- Sliding beam over a bed; it carries a hand drive at its tip and a carriage for the knees.
- Datum: the tip's end face, welded to a 40 mm square upright sleeve. All distances run back from there.
- Fixed guide: opening 40.6 mm square, 158 long over its faces, its middle at 645 in the normal setting. The beam must slide 50 mm out and 100 mm back, then stop.
- Carriage: same opening, 118 long, its middle at 230. It slides 100 mm toward the tip and 80 mm away, then stops.
- Stop screws: M5, head 8.5, in rivet nuts for 7 mm holes. Both guides must pass the empty nuts.
- Leads of 6 and 4 mm run inside, from between guide and carriage to the tip.
- Plug at the free end, 13 deep.
- Worst load: 430 N down, 242 mm beyond the tip, and 110 N on the carriage.
- Quantity: 1,000 a year.

The guides fix the outside at 40 mm. Fully out, the fixed guide's mouth is 616 mm from the tip, which makes 430 N x 0.86 m + 110 N x 0.5 m = 425 N m. In S235 tube with a 2 mm wall, at about 3,480 mm³, that is 122 MPa, about half of yield.

It is sawn to 802 mm and drilled along one side wall, at mid-height, where bending stress is lowest. The four stop holes follow from the travels, plus half a screw head: 67 and 373 mm from the tip for the carriage, 462 and 778 for the guide. They are countersunk so that the nuts lie flush, because everything must slide on from the free end.

For the leads, one 16 mm grommet hole is at 430, in the stretch between carriage and guide that always stays free. The other is at 49, ahead of the carriage's last position.

The part in FreeCAD (millimetres):

```python
"""Boom."""

import FreeCAD as App
import Part
from FreeCAD import Vector

TUBE_WALL = 2
TUBE_R = 4  # outer corner of welded tube
BOOM = 40
SLEEVE_LENGTH = 150
POST_AT, BOOM_END = -665, 157  # along the boom, from the middle of the fixed guide
BOOM_TIP = POST_AT + BOOM / 2
BOOM_RANGE = (-50, 100)
BOOM_GROMMETS = (-215, -596)
CARRIAGE_AT, CARRIAGE_LENGTH = -415, 110
CARRIAGE_RANGE = (-100, 80)
LINER_FLANGE = 4
STOP_HEAD = 8.5
STOP_NUT_HOLE = 7
STOP_NUT_SUNK = 8
GROMMET_HOLE = 16


def stops_for(middle, half, travel):
    """Where two screw heads on a sliding tube meet a sleeve at the ends of the tube's travel."""
    return middle - half - travel[1] - STOP_HEAD / 2, middle + half - travel[0] + STOP_HEAD / 2


BOOM_STOPS = (
    *stops_for(0, SLEEVE_LENGTH / 2 + LINER_FLANGE, BOOM_RANGE),
    *stops_for(CARRIAGE_AT, CARRIAGE_LENGTH / 2 + LINER_FLANGE, (-CARRIAGE_RANGE[1], -CARRIAGE_RANGE[0])),
)


def rounded_bar(wide, length, radius):
    """A square bar along z with rounded long edges."""
    bar = Part.makeBox(wide, wide, length, Vector(-wide / 2, -wide / 2, 0))
    return bar.makeFillet(radius, [e for e in bar.Edges if e.BoundBox.ZLength > length / 2])


def mouth(at):
    """The middle of a hole on the tube's outer +X face."""
    return Vector(BOOM / 2, 0, at - BOOM_TIP)


length = BOOM_END - BOOM_TIP
inward = Vector(-1, 0, 0)

tube = rounded_bar(BOOM, length, TUBE_R)
tube = tube.cut(rounded_bar(BOOM - 2 * TUBE_WALL, length, TUBE_R - TUBE_WALL))

for at in BOOM_STOPS:
    tube = tube.cut(Part.makeCylinder(STOP_NUT_HOLE / 2, 2 * TUBE_WALL, mouth(at), inward))
    # 90 degree countersink
    tube = tube.cut(Part.makeCone(STOP_NUT_SUNK / 2, 0, STOP_NUT_SUNK / 2, mouth(at), inward))

for at in BOOM_GROMMETS:
    tube = tube.cut(Part.makeCylinder(GROMMET_HOLE / 2, 2 * TUBE_WALL, mouth(at), inward))

result = tube
Part.show(result)
```
